A drone lands on two horizontal skids of 12 mm aluminium tube with 0.8 mm wall. Their four open ends need feet.

- The foot carries the skid with its centre line 10 mm above the ground.
- It closes the tube's end and softens the touchdown: up to 290 N if one end lands first.
- It must stay on in flight without glue or tools, and be replaceable by hand.
- At least 100 mm of bare tube is free behind each end.
- Outdoors in sun and rain, -10 to 40 degrees C, on concrete, gravel and roofs.
- 480 a year.

EPDM stands sun and rain, stays soft at -10 degrees C and grips smooth roofs. At 480 a year a simple press mould pays.

The head is 20 mm across, which puts the tube's centre line at the required 10 mm and leaves 4 mm of rubber under the tube. Another 4 mm covers the cut end. The head's front edge has a 4 mm radius, so the skid slides over gravel instead of digging in.

Behind the head, a sleeve holds the cap by stretch alone. Its bore is 11.2 mm on a 12 mm tube and it grips over 18 mm. The wall tapers from 2.2 mm at the head to 1.7 mm at the mouth, thin enough to push on by hand, with a twist.

The mould's tolerance sets the bore. A press mould holds it to about 0.2 mm either way. A bore of 11.8 mm would stretch by only 0.2 mm, or 1.7%, so some caps would sit loose and could drop off in flight. At 11.2 mm the stretch is 0.8 mm, or 7%, and the loosest cap still has 0.6 mm.

The mould parts at the widest ring, and a plain round core forms the bore. The outside narrows both ways from there, so nothing but the soft rubber has to give when the cap is pulled out.

The model, in CadQuery:

```python
"""Skid cap. The skid's end is at z = 0 and runs toward -z."""

import cadquery as cq

SKID_D = 12
CAP_D = 20
CAP_GRIP = 18
CAP_BORE = 11.2  # the stretch on the skid holds the cap, even from a mould that is 0.2 off

cap = (
    cq.Workplane("XZ")
    .moveTo(0, 0)
    .lineTo(CAP_BORE / 2, 0)
    .lineTo(CAP_BORE / 2, -CAP_GRIP)
    .lineTo(SKID_D / 2 + 1.3, -CAP_GRIP)
    .lineTo(SKID_D / 2 + 1.8, -5)
    .lineTo(CAP_D / 2 - 1.5, -5)
    .tangentArcPoint((CAP_D / 2, -5 + 1.5), relative=False)
    .lineTo(CAP_D / 2, 4 - 4)
    .tangentArcPoint((CAP_D / 2 - 4, 4), relative=False)
    .lineTo(0, 4)
    .close()
    .revolve(360, (0, 0, 0), (0, 1, 0))
)

result = cap
```
